- Closes the gap between two mast posts, so that an operator sees the forks but cannot reach the chains.
- Datum: middle of the lower row of fixing threads, on the fixing face; y across, z up.
- Fixings: M6 threads at y -140, 0 and 140, in two steel crossmembers, at z 0 and z 690. Both faces are flush.
- The opening between the crossmembers runs from z 24 to 666; the posts stand 370 apart.
- Carriage side plates pass 13 mm in front of the fixing face, at y ±162 to ±182.
- Room in height: z -31 to 750.
- Used indoors, with temperature swings of about 30 °C. 150 needed per year.

It must be clear and must not shatter beside people, so it is polycarbonate sheet, routed to shape with its film left on.

At 366 x 750 mm it leaves 2 mm to each post and overlaps both crossmembers. A thickness of 6 mm leaves 7 mm to the passing side plates.

Polycarbonate grows far more than steel: 690 mm × 70 × 10⁻⁶ × 30 °C = 1.4 mm between the rows. The holes are therefore 8 mm for M6 screws, which lets each row shift 1 mm either way, and washers cover them.

Held only at top and bottom, the pane bows about 9 mm as a simply held strip under 20 N in the middle, more than the 7 mm gap: a light push puts it in the way of the moving side plates. It is therefore screwed along the posts too.

The mast's designer is asked for a steel bar of 45 x 10 mm, 642 mm long, beside each post, welded between the crossmembers and flush with their faces. Each bar needs M6 threads at y ±150, z 230 and z 460, and the pane has four more 8 mm holes to match; the washers there stay 6 mm beside the side plates' path. Without the bars the pane must not be fitted. With a third of the free length the strip bows 1/27 as much, about 0.3 mm. The new rows hold the pane only at its sides, so in the middle it also bows across the 300 mm between the bars' screws: as a strip 230 mm high, by about 1.2 mm. Together that is about 1.5 mm of the 7 mm gap. A push test then has to show that the pane stays clear of the side plates.

The part in build123d (millimetres):

```python
"""Mast guard. A clear pane between the operator and the carriage and chains; the wide holes let it grow with heat.

The fixing face is x = 0. Heights count from the floor here: the brief's datum lies at z = 1020.
"""

import math
from build123d import *

POST_WIDE = 50
POST_OUT = 235
POST_IN = POST_OUT - POST_WIDE
GUARD_T = 6
GUARD_HALF = POST_IN - 2
GUARD_Z = (990, 1740)
GUARD_HOLE, GUARD_SCREWS = 8, [(y, z) for y in (-140, 0, 140) for z in (1020, 1710)]
GUARD_SIDE_SCREWS = [(y, z) for y in (-150, 150) for z in (1250, 1480)]  # in the bars beside the posts
CUT = Mode.SUBTRACT


def sin(angle):
    return math.sin(math.radians(angle))


def tan(angle):
    return math.tan(math.radians(angle))


def both_hands(half):
    """An outline that is symmetric about the y axis, from its half."""
    return [*half, *((-p[0], *p[1:]) for p in reversed(half))]


def outline(*corners):
    """A face through corners (x, y), or (x, y, radius) where they are rounded."""
    ends = []
    for before, corner, after in zip(corners[-1:] + corners[:-1], corners, corners[1:] + corners[:1]):
        p = Vector(*corner[:2])
        if len(corner) == 2:
            ends.append((p,))
            continue
        a, b = (Vector(*before[:2]) - p).normalized(), (Vector(*after[:2]) - p).normalized()
        half, r = a.get_angle(b) / 2, corner[2]
        ends.append((p + a * (r / tan(half)), p + (a + b).normalized() * (r / sin(half) - r), p + b * (r / tan(half))))
    edges = []
    for here, there in zip(ends, ends[1:] + ends[:1]):
        if len(here) == 3:
            edges.append(Edge.make_three_point_arc(*here))
        if (there[0] - here[-1]).length > 1e-6:
            edges.append(Edge.make_line(here[-1], there[0]))
    face = Face(Wire(edges))
    return face if face.normal_at().Z > 0 else -face


def holes(d, *spots):
    with Locations(*spots):
        Circle(d / 2, mode=CUT)


with BuildPart() as pane:
    with BuildSketch(Plane.YZ):
        add(outline(*both_hands([(GUARD_HALF, z, 6) for z in GUARD_Z])))
        holes(GUARD_HOLE, *GUARD_SCREWS, *GUARD_SIDE_SCREWS)
    extrude(amount=GUARD_T)

result = pane.part
```
